Under each side of a 168 kg cabinet, two swivel castors are fixed through a 3 mm sheet deck. This part lies on top of the deck and spreads the load of the pair. The M10 studs stand 342 mm apart and rise 25 mm from the deck's underside, and an 8.4 mm nut must still fit on each. On an uneven floor one castor may carry 820 N, with its wheel 30 mm off the stud's axis in any direction. We need 800 a year.

The wheel's offset is what loads this part: 820 N x 30 mm = 24,600 N mm at the stud, which thin sheet alone would take as a local dent. A flat bar sawn from 30 x 12 mm S235 carries it. With the wheel trailing along the bar, the bending stress is 24,600 / (19.5 x 12² / 6) = 53 MPa across the stud hole, low for mild steel.

The thickness also has to suit the stud. Deck, bar and nut add up to 3 + 12 + 8.4 = 23.4 mm, inside the 25 mm available.

I cut it 392 mm long, which leaves 25 mm beyond each hole's centre for the weld. The holes are 10.5 mm, so both studs enter without forcing. S235 welds readily to the deck, and sawing and drilling are all the work it needs.

The model, in FreeCAD:

```python
"""Castor bar. Spreads two castors' load over the deck."""

import FreeCAD as App
import Part
from FreeCAD import Vector

BAR = (30, 12)
CASTOR_Y = (308, 650)

half = (CASTOR_Y[1] - CASTOR_Y[0]) / 2
length = 2 * half + 50

bar = Part.makeBox(length, BAR[0], BAR[1], Vector(-length / 2, -BAR[0] / 2, 0))
holes = [
    Part.makeCylinder(10.5 / 2, BAR[1] + 2, Vector(x, 0, -1))
    for x in (-half, half)
]
bar = bar.cut(holes)

result = bar
Part.show(result)
```
